A robot's cable bundle, 28 mm across in a braided sleeve, comes up out of a fixed tube and must be gripped by the turning part above, so that it twists evenly over ±170°. The saddle is pushed from below into a 46 mm bore, 8 mm deep, above which a 38 mm passage leads on into an open room. The fixed tube is 40 mm across and narrows to 37 mm over its top 3 mm. With a 37 mm liner flange, 2 mm thick, on its mouth, it reaches 4 mm up into that bore and must not be touched. A 4.8 mm cable tie does the gripping, in dry air, on 300 arms a year.

Holding and gripping call for two steps. The lower one is 46.05 mm across and 8 mm long, and stays in its bore by press fit. A 41 mm recess, 5 mm deep, leaves 2 mm round the liner's flange and 1 mm above it, and 1.1 mm to the tube's cone below.

The neck above is 36 mm across, to pass the 38 mm hole, and has a 28 mm bore to match the bundle. A closed ring would keep the tie from squeezing the cables. So the neck is milled open from 12 mm up and only a segment of it stands. The tie runs round the segment's back and the bundle's front, and draws the two together. A groove 5.5 mm wide keeps it from slipping off.

The piece is turned from 6061 bar, which is light to cut and strong enough for a tie. Tumbling rounds all edges, as a sharp one would saw through the sleeve.

The part in CadQuery (millimetres):

```python
"""Harness saddle. Stands in the turret over the mouth of the guard tube, and carries the harness round with it."""

import cadquery as cq

LEAD = 0.5  # lead-in chamfer of turned pieces and seats
PRESS = 0.05  # comes on one that is pressed in

HARNESS_D = 28
TURRET_SADDLE_SEAT = (46, 8)  # diameter, depth
# steps (diameter, length) from z = 0 upward
OUTSIDE = [(TURRET_SADDLE_SEAT[0] + PRESS, TURRET_SADDLE_SEAT[1]), (36, 14)]
INSIDE = [(41, 5), (HARNESS_D, 17)]
SADDLE_GROOVE, SADDLE_OPENING = (32, 13.5, 5.5), (6, 12)  # for its tie: diameter, from z, width; its neck is open up to that x, above that z

(flange_d, flange), (neck_d, neck) = OUTSIDE
(recess_d, recess), (bore_d, _) = INSIDE
flange_r, neck_r, recess_r, bore_r = flange_d / 2, neck_d / 2, recess_d / 2, bore_d / 2
length = flange + neck

(d, z, width), (edge, floor) = SADDLE_GROOVE, SADDLE_OPENING

saddle = (
    cq.Workplane("XZ")
    .polyline(
        [
            (flange_r - LEAD, 0),
            (flange_r, LEAD),
            (flange_r, flange - LEAD),
            (flange_r - LEAD, flange),
            (neck_r, flange),
            (neck_r, length - LEAD),
            (neck_r - LEAD, length),
            (bore_r + LEAD, length),
            (bore_r, length - LEAD),
            (bore_r, recess + LEAD),
            (bore_r + LEAD, recess),
            (recess_r, recess),
            (recess_r, LEAD),
            (recess_r + LEAD, 0),
        ]
    )
    .close()
    .revolve(360, (0, 0), (0, 1))
)

groove = cq.Workplane("XY", origin=(0, 0, z)).circle(d).circle(d / 2).extrude(width)
opening = cq.Workplane("XY", origin=(-d, -d, floor)).box(d + edge, 2 * d, length, centered=False)

result = saddle.cut(groove).cut(opening)
```
